A folding drone arm must click into place at both ends of its swing, held by at least 60 mN·m open and 20 mN·m folded, and this piece supplies the click. With the hinge axis as origin and x toward the point of contact, the arm's knuckle has a radius of 8.2 mm and two notches 0.9 mm deep whose flanks rise at 35°; the shell offers two pegs at (14.4, 15.5) and (18.4, 15.5), moulded slimmer than their holes and swollen to 2 mm by hot staking, and the knuckle starts 0.2 mm above the shell's face. At two of the drone's four arms the pegs lie at y = -15.5 instead, and the same piece is fitted upside down. Dry hand use, 800,000 a year.

The piece is a spring that also rubs, so I mould it in acetal, which slides well and tolerates repeated bending.

A nose of 1 mm radius fits the notch. It is drawn 0.5 mm too far in, so it still presses when seated. On the knuckle's rim it is pushed back 1.18 mm in all. The spring is 13.5 mm long and tapers from 2.6 mm at the root to 1.3 mm at the nose, which spreads the bending; strain at the root is about 1.5%. A 1.5 mm radius eases the outer corner there.

The spring is 2.4 mm high and stands 0.2 mm clear of the shell. Only the 2.8 mm root pad lies on it, with two holes for the pegs, whose ends are staked over. Two pegs stop the pad from turning. The holding torque remains to be tested, because friction and the spring's lean both affect it.

The model, in OpenSCAD:

```openscad
// Detent finger. A tapered acetal spring whose nose is drawn into the knuckle's notches by its preload, as it is before fitting; only its root lies on the shell.

$fn = 96;
eps = 0.01;

play = 0.2;  // between mouldings that move
knuckle_r = 8.2;
notch_depth = 0.9;
notch_ramp = 35;
nose_r = 1;
nose_preload = 0.5;
finger_l = 13.5;
finger_h = 2.8;
nose_at = knuckle_r - notch_depth + nose_r / cos(notch_ramp) - nose_preload;
finger_tip = 1.3;
finger_root = 2.6;
finger_lean = 2.4;
root_r = 1.5;
finger_pegs = [[14.4, 15.5], [18.4, 15.5]];
peg_d = 2;
pad_r = 1;

x = finger_pegs[1][0];
y = finger_pegs[1][1];
face = knuckle_r + 0.1;
root = face + finger_lean;
rim = y - finger_l;

module holes(spots, d, start, end) {
    for (p = spots)
        translate([p[0], p[1], start - eps])
            cylinder(d = d, h = end - start + 2 * eps);
}

// The nose rides 0.7 out of a notch. It clicks in when the arm is pushed to its stop, and holds it open with about 85 N mm and folded with 30.
module spring() {
    hull()
        for (cx = [nose_at, face + finger_tip - nose_r])
            translate([cx, 0]) circle(nose_r);

    // The outer flank runs into the pad through an arc of root_r.
    slope = atan2(finger_l, root + finger_root - face - finger_tip);
    arc_x = root + finger_root + root_r * tan(slope / 2);
    steps = 24;
    polygon(concat(
        [[face, 0], [face + finger_tip, 0]],
        [for (i = [0 : steps])
            let (a = 90 + slope * (1 - i / steps))
            [arc_x + root_r * cos(a), finger_l - root_r + root_r * sin(a)]],
        [[arc_x, y], [root, y], [root, finger_l]]
    ));
}

module pad() {
    hull() {
        polygon([[root, finger_l], [root + finger_root, y + rim], [root, y]]);
        for (cy = [finger_l + pad_r, y + rim - pad_r])
            translate([x + rim - pad_r, cy]) circle(pad_r);
    }
}

difference() {
    union() {
        translate([0, 0, play])
            linear_extrude(height = finger_h - 2 * play) spring();
        linear_extrude(height = finger_h) pad();
    }
    holes(finger_pegs, peg_d, 0, finger_h);
}
```
